Design the bonnet ornament for a wooden display truck of 1920s style, an emblem that can be recognised from across a room. It stands upright across the bonnet in a slot 6.4 mm wide and 6 mm deep, which is open at both ends; the bonnet is 36 mm wide at the top. The windscreen's window lies behind it, up to 52 mm above the bonnet, and the emblem should stay below that. A finger may flick it backwards with 15 N, 25.5 mm above the bonnet. The workshop's finest cutter is 2 mm across. The truck lives indoors, and 500 ornaments are needed yearly.

A wheel with six spokes reads clearly in outline. I rout it from 6 mm plywood: in solid wood, a thin ring has short grain somewhere on its way round and would snap there.

The ring is 31.5 mm outside and 24 mm inside, and its top stands about 29 mm above the bonnet. The six openings have 1.1 mm corner radii, which the 2 mm cutter can reach.

The ring runs into a foot that fills the slot's depth, 16 mm wide at the neck and 20 mm at the bottom. The flick gives 15 x 25.5 = 383 Nmm at the neck, or 4 MPa. The ring is weaker, with two walls of 3.75 x 6 mm and one spoke of 2.5 x 6 mm down to the foot. If they share the same moment evenly, I estimate 383 / 60 = 6.4 MPa there. The straight spoke may take more than its share, so this is to be tested.

A three-pointed star in the ring would suit the period too, but that is the registered trade mark of Mercedes-Benz, and the ornament couldn't be sold with it without a licence. The ring therefore holds a plain device, a wheel's six spokes, each 2.5 mm wide and one of them running down to the foot.

The part in CadQuery (millimetres):

```python
"""Ornament. A wheel with six spokes, on a foot. The origin is the ring's centre, and the bonnet's top is at y = -13.5."""

from math import asin, cos, radians, sin
import cadquery as cq

BOARD = 6
FINE_R = 1.1  # inside corners, left by the finest cutter
DECK_Z = 41
BONNET_H = 40
SLOT_DEPTH = 6
RING_D, RING_BORE, RING_Z = 31.5, 24, 94.5
SPOKE_W = 2.5  # six spokes, one of them running down to the foot
FOOT_W, NECK_W = 20, 16  # the ornament's foot in the slot, at its bottom and its top

spread = radians(30) - asin(SPOKE_W / RING_BORE)
ends = [(RING_BORE / 2 * cos(a), RING_BORE / 2 * sin(a)) for a in (-spread, spread)]
opening = (
    cq.Workplane("XY")
    .moveTo(*ends[0])
    .threePointArc((RING_BORE / 2, 0), ends[1])
    .lineTo(SPOKE_W, 0)  # at 60 degrees, the sides of two spokes meet a spoke's width from the centre
    .close()
    .extrude(BOARD)
    .edges("|Z")
    .fillet(FINE_R)
)
neck = DECK_Z + BONNET_H - RING_Z
foot = neck - SLOT_DEPTH
tenon = (
    cq.Workplane("XY")
    .polyline([(-FOOT_W / 2, foot), (FOOT_W / 2, foot), (NECK_W / 2, neck), (-NECK_W / 2, neck)])
    .close()
    .extrude(BOARD)
)
ornament = (
    cq.Workplane("XY")
    .circle(RING_D / 2)
    .extrude(BOARD)
    .union(tenon)
    .edges("|Z")
    .edges("<<Y[-2]")
    .fillet(FINE_R)
)
for angle in range(0, 360, 60):
    ornament = ornament.cut(opening.rotate((0, 0, 0), (0, 0, 1), angle))

result = ornament
```
